Base of a two-wheeled classroom robot; everything bolts to it. Datum: floor under mid-axle; x right, y forward, z up, in mm.
- Two gearmotors: outer faces at x ±46.5, z 22.8 to 45.2; shaft at y 0, z 34, with a 9 mm hub; M3 bolts at y 20.6, z 34 ± 8.75; a 4 mm nub, 1.9 proud, at y 11.25.
- Wheels, 68 diameter, from x ±51.3 to ±76.7.
- Four M3 posts standing at z 50, x ±39, y −16 and 72.
- Distance sensor: M3 threads at x ±13.8, z 39.3, in a face at y 91.5.
- Caster: M3 threads at x ±9, y 83.5, in a downward face at z 18.8.
- RJ45 plugs, 11.7 × 6.6, pass through the top.
- Many M3 module holes, inside the wheels' width.
- Loads: 7.5 N per post; 30 N sideways on a wheel, 24 below its axle.
- At most 160 g; safe for children's hands.
- 1,000 a year, without tooling.

With no tooling allowed, I cut one blank by laser and fold it ten times. Aluminium 5052-H32 at 1.9 mm comes to about 137 g; 1 mm steel would weigh about 210 g.

The skirts lie on the gearboxes' outer faces. With the deck at 50, its bend starts at z 46.1, just above the gearbox. A 16 mm hole clears the hub, and a 4.6 mm notch the nub.

End flanges with return lips close the box and carry the sensor and caster. The sheet holds fewer than four M3 threads, so these four holes are 5.1 mm, countersunk for blind rivet nuts.

Wings fold out ahead of the tyres, 2.6 mm clear of them. Brackets and fins extend the skirts. Module holes are 3.3 mm, to pass M3 after powder coating, and those close to a bend are drilled after folding so that they stay round. So are the caster's two rivet-nut holes and the upper motor bolt holes, whose edges lie only about 1.6 mm from a bend. The laser leaves all of these out of the blank: 42 holes, less than 3 mm from a bend, which a comment in the program names. Six 10 × 15 slots pass a plug with its latch pressed. The rear flange has three square windows. The outer corners of wings, brackets and fins are rounded. The sheet's edges come sharp from the laser, though, which is not safe for children's hands, and powder coat draws thin over a sharp edge. So all of them, holes and slots too, are deburred and broken by about 0.3 mm before powder coating: a brush machine does both faces of the flat blank, and a hand countersink the holes drilled after folding. The program draws the edges square and gives the break in a comment.

CAD program (build123d, mm):

```python
"""Chassis."""

import math
from build123d import *

# Edges are drawn square. All of them, holes and slots too, are deburred and broken by 0.3 before powder coating
SHEET, BEND_R = 1.9, 2
FOLD = SHEET + BEND_R
HALF_WIDTH, REAR_Y, FRONT_Y = 48.4, -30, 91.5
DECK_Z, SKIRT_Z, LIP_Z, ARM_Z = 50, 20, 18.8, 45
MIDDLE_Y = (REAR_Y + FRONT_Y) / 2
FLAT_X = HALF_WIDTH - FOLD
FRONT_LIP, REAR_LIP = 13, 10  # depths of the return lips
RELIEF_W, RELIEF_Z, CORNER_FLARE = 2, 25, 1.7
WING_X, WING_REAR, WING_CORNER, WING_FRONT, WING_R = 70.5, 34.5, 74, 93.5, 2.5
WING_HOLE_X, WING_HOLE_Y, WING_PITCH, WING_ROWS = 53, 83.3, 6.3, (8, 7, 7, 6, 6)
NOSE_Y, FOOT_X, BRACKET_R = 119, 31.7, 4
BRACKET_Y, BRACKET_Z, BRACKET_PITCH = 107.4, 34.7, (8, 6.5)
FOOT_HOLES_X = (36, 40.7)
FIN_HEEL_Y, FIN_ANGLE, FIN_R = -45.5, 45, 5.5
FIN_HOLE_Z, FIN_ROWS = 40.4, ((-58.9, 6, 5), (-48.4, 7.5, 3))  # first hole, pitch, count
WINDOW, WINDOW_R, WINDOW_PITCH, WINDOW_Z = 10, 2.5, 15, 33.6
SLOT, SLOT_R, SLOT_PITCH = (10, 15), 2, (35, 30)
GRID_HOLE, GRID_X, GRID_PITCH = 3.3, 35.3, 7.5  # every accessory hole passes an M3 screw once it is coated
END_ROW_PITCH = (5, 105)
M3_CLEAR = 3.4
RIVET_HOLE = 5.1
RIVET_HEAD = 5.9
RIVET_SINK = (RIVET_HEAD - RIVET_HOLE) / 2
SHAFT_HOLE, NUB_NOTCH = 16, 4.6  # the notch for the gearbox's nub
BOARD_Y = 28
POST_PITCH = (78, 88)
FACE_Z = 52.8
FACE_SCREW_X = 13.8
FACE_SCREW_DROP = 13.5
CASTER_Y = 83.5
CASTER_SCREW_X = 9
TYRE_R = 34
BOLT_Y = 20.6
BOLT_PITCH = 17.5
MODULE = 0.5
PINION_TEETH = 15
WHEEL_TEETH = 30
LAYSHAFT_Y = MODULE * (PINION_TEETH + WHEEL_TEETH) / 2
HIGH = (Align.CENTER, Align.CENTER, Align.MAX)


def forward(y):
    """The plane across the robot at y. Its normal is +y, its x is -x and its y is +z."""
    return Plane((0, y, 0), x_dir=(-1, 0, 0), z_dir=(0, 1, 0))


def corner_at(sketch, *points):
    return [sketch.vertices().sort_by_distance(p)[0] for p in points]


def grid(centre, pitch, count):
    return [(centre[0] + p.position.X, centre[1] + p.position.Y) for p in GridLocations(*pitch, *count).local_locations]


# Left out of the blank and drilled after folding, as they lie less than 3 from a bend: the deck's two end rows, each wing's row at x 53,
# each foot's row at x 40.7, each bracket's lowest row, the upper motor bolt holes and the caster's rivet-nut holes
POSTS = grid((0, BOARD_Y), POST_PITCH, (2, 2))
SLOTS = grid((0, MIDDLE_Y), SLOT_PITCH, (2, 3))
WINDOWS = grid((0, WINDOW_Z), (WINDOW_PITCH, 0), (3, 1))
DECK_HOLES = [(*p, GRID_HOLE) for s in (-1, 1) for p in grid((s * GRID_X, MIDDLE_Y), (GRID_PITCH, GRID_PITCH), (2, 9))]
DECK_HOLES += [(*p, GRID_HOLE) for p in grid((0, MIDDLE_Y), END_ROW_PITCH, (5, 2))] + [(*p, M3_CLEAR) for p in POSTS]
FIN_COS, FIN_SIN = math.cos(math.radians(FIN_ANGLE)), math.sin(math.radians(FIN_ANGLE))
FIN_TIP_Y = FIN_HEEL_Y - (ARM_Z - SKIRT_Z) * FIN_COS / FIN_SIN
SKIRT_HOLES = [(*p, GRID_HOLE) for p in grid((BRACKET_Y, BRACKET_Z), BRACKET_PITCH, (3, 3))]
SKIRT_HOLES += [(y + k * pitch * FIN_COS, FIN_HOLE_Z - k * pitch * FIN_SIN, GRID_HOLE) for y, pitch, count in FIN_ROWS for k in range(count)]
BOLT_HOLES = [(*p, M3_CLEAR) for p in grid((BOLT_Y, TYRE_R), (0, BOLT_PITCH), (1, 2))]
WING_HOLES = [(WING_HOLE_X + i * WING_PITCH / 2, WING_HOLE_Y - (i / 2 + k) * WING_PITCH, GRID_HOLE) for i, count in enumerate(WING_ROWS) for k in range(count)]
FOOT_HOLES = [(x, BRACKET_Y + k * BRACKET_PITCH[0], GRID_HOLE) for x in FOOT_HOLES_X for k in (-1, 0, 1)]
FRONT_HOLES = [(s * FACE_SCREW_X, FACE_Z - FACE_SCREW_DROP, RIVET_HOLE) for s in (-1, 1)]
LIP_HOLES = [(s * CASTER_SCREW_X, CASTER_Y, RIVET_HOLE) for s in (-1, 1)]
RIVET_SEATS = [Location(forward(FRONT_Y)) * Pos(x, z) for x, z, _ in FRONT_HOLES] + [Location((x, y, LIP_Z), (180, 0, 0)) for x, y, _ in LIP_HOLES]


def pierce(holes):
    """Takes round holes out of the sketch being drawn."""
    for d in {d for *_, d in holes}:
        with Locations(*[(u, v) for u, v, size in holes if size == d]):
            Circle(d / 2, mode=Mode.SUBTRACT)


def fold(plane, centre, quadrant, length):
    """A bend of 90 degrees about centre, in the quadrant that begins at that angle."""
    with BuildSketch(plane) as section:
        with Locations(Location(centre, quadrant)):
            Circle(FOLD)
            Circle(BEND_R, mode=Mode.SUBTRACT)
            Rectangle(FOLD, FOLD, align=Align.MIN, mode=Mode.INTERSECT)
    return Solid.extrude(section.sketch.face(), plane.z_dir * length)


def corner_relief(y, way):
    """The slanted end of a skirt's bend, which half closes the box's corner."""
    with BuildPart() as relief:
        for angle in range(-18, 109, 18):
            plane = Plane((FLAT_X, y, DECK_Z - FOLD), x_dir=Vector(0, 0, 1).rotate(Axis.Y, angle), z_dir=Vector(way, 0, 0).rotate(Axis.Y, angle))
            with BuildSketch(plane):
                start = -CORNER_FLARE * angle / 90
                Polygon((BEND_R / 2, start), (BEND_R / 2, -FOLD), (FOLD + 1, -FOLD), (FOLD + 1, start), align=None)
        loft()
    return relief.part


top, low, hem = DECK_Z - FOLD, SKIRT_Z + FOLD, LIP_Z + FOLD
rear, front, foot_rear = REAR_Y + FOLD, FRONT_Y - FOLD, WING_FRONT + RELIEF_W
wing_root = HALF_WIDTH + BEND_R
corner_reliefs = [corner_relief(front, 1), corner_relief(rear, -1)]
with BuildPart() as chassis:
    # Right skirt, with its fin and front bracket
    with BuildSketch(Plane.YZ.offset(HALF_WIDTH)) as skirt:
        Polygon((rear - CORNER_FLARE, top), (rear - CORNER_FLARE, ARM_Z), (FIN_TIP_Y, ARM_Z), (FIN_HEEL_Y, SKIRT_Z), (WING_REAR, SKIRT_Z), (WING_REAR, low),
                (NOSE_Y, low), (NOSE_Y, ARM_Z), (front + CORNER_FLARE, ARM_Z), (front + CORNER_FLARE, top), align=None)
        fillet(corner_at(skirt, (FIN_TIP_Y, ARM_Z), (FIN_HEEL_Y, SKIRT_Z)), FIN_R)
        fillet(corner_at(skirt, (NOSE_Y, ARM_Z)), BRACKET_R)
        with Locations((WING_REAR - RELIEF_W, RELIEF_Z), (WING_FRONT, RELIEF_Z)):
            Rectangle(RELIEF_W, RELIEF_Z, align=(Align.MIN, Align.MAX), mode=Mode.SUBTRACT)
        pierce(SKIRT_HOLES + BOLT_HOLES + [(0, TYRE_R, SHAFT_HOLE)])
        with Locations((LAYSHAFT_Y / 2, TYRE_R)):
            SlotCenterToCenter(LAYSHAFT_Y, NUB_NOTCH, mode=Mode.SUBTRACT)
    extrude(amount=SHEET, dir=(-1, 0, 0))
    add(fold(Plane.XZ.offset(-front - CORNER_FLARE), (FLAT_X, top), 0, front - rear + 2 * CORNER_FLARE).cut(*corner_reliefs))
    # Wing, folded out, and the bracket's foot, folded in
    add(fold(Plane.XZ.offset(-WING_FRONT), (wing_root, low), 180, WING_FRONT - WING_REAR))
    add(fold(Plane.XZ.offset(-NOSE_Y), (FLAT_X, low), 270, NOSE_Y - foot_rear))
    with BuildSketch(Plane.XY.offset(SKIRT_Z)) as shelves:
        Polygon((wing_root, WING_REAR), (WING_X, WING_REAR), (WING_X, WING_CORNER), (wing_root, WING_FRONT), align=None)
        with Locations((FOOT_X, foot_rear)):
            Rectangle(FLAT_X - FOOT_X, NOSE_Y - foot_rear, align=Align.MIN)
        fillet(corner_at(shelves, (WING_X, WING_REAR), (WING_X, WING_CORNER)), WING_R)
        fillet(corner_at(shelves, (FOOT_X, NOSE_Y)), BRACKET_R)
        pierce(WING_HOLES + FOOT_HOLES)
    extrude(amount=SHEET, dir=(0, 0, 1))
    mirror(about=Plane.YZ)
    # Deck
    with BuildSketch(Plane.XY.offset(DECK_Z)):
        with Locations((0, MIDDLE_Y)):
            Rectangle(2 * FLAT_X, front - rear)
        with Locations(*SLOTS):
            RectangleRounded(*SLOT, SLOT_R, mode=Mode.SUBTRACT)
        pierce(DECK_HOLES)
    extrude(amount=-SHEET)
    # End flanges and their return lips
    for centre, quadrant in (((front, top), 0), ((rear, top), 90), ((rear, hem), 180), ((front, hem), 270)):
        add(fold(Plane.YZ.offset(-FLAT_X), centre, quadrant, 2 * FLAT_X))
    with BuildSketch(forward(FRONT_Y)):
        with Locations((0, (top + hem) / 2)):
            Rectangle(2 * FLAT_X, top - hem)
        pierce(FRONT_HOLES)
    extrude(amount=-SHEET)
    with BuildSketch(forward(REAR_Y)):
        with Locations((0, (top + hem) / 2)):
            Rectangle(2 * FLAT_X, top - hem)
        with Locations(*WINDOWS):
            RectangleRounded(WINDOW, WINDOW, WINDOW_R, mode=Mode.SUBTRACT)
    extrude(amount=SHEET)
    with BuildSketch(Plane.XY.offset(LIP_Z)):
        with Locations((0, front)):
            Rectangle(2 * FLAT_X, FRONT_LIP - FOLD, align=(Align.CENTER, Align.MAX))
        with Locations((0, rear)):
            Rectangle(2 * FLAT_X, REAR_LIP - FOLD, align=(Align.CENTER, Align.MIN))
        pierce(LIP_HOLES)
    extrude(amount=SHEET)
    with Locations(*RIVET_SEATS):
        Cone(RIVET_HOLE / 2, RIVET_HEAD / 2, RIVET_SINK, align=HIGH, mode=Mode.SUBTRACT)

result = chassis.part
```
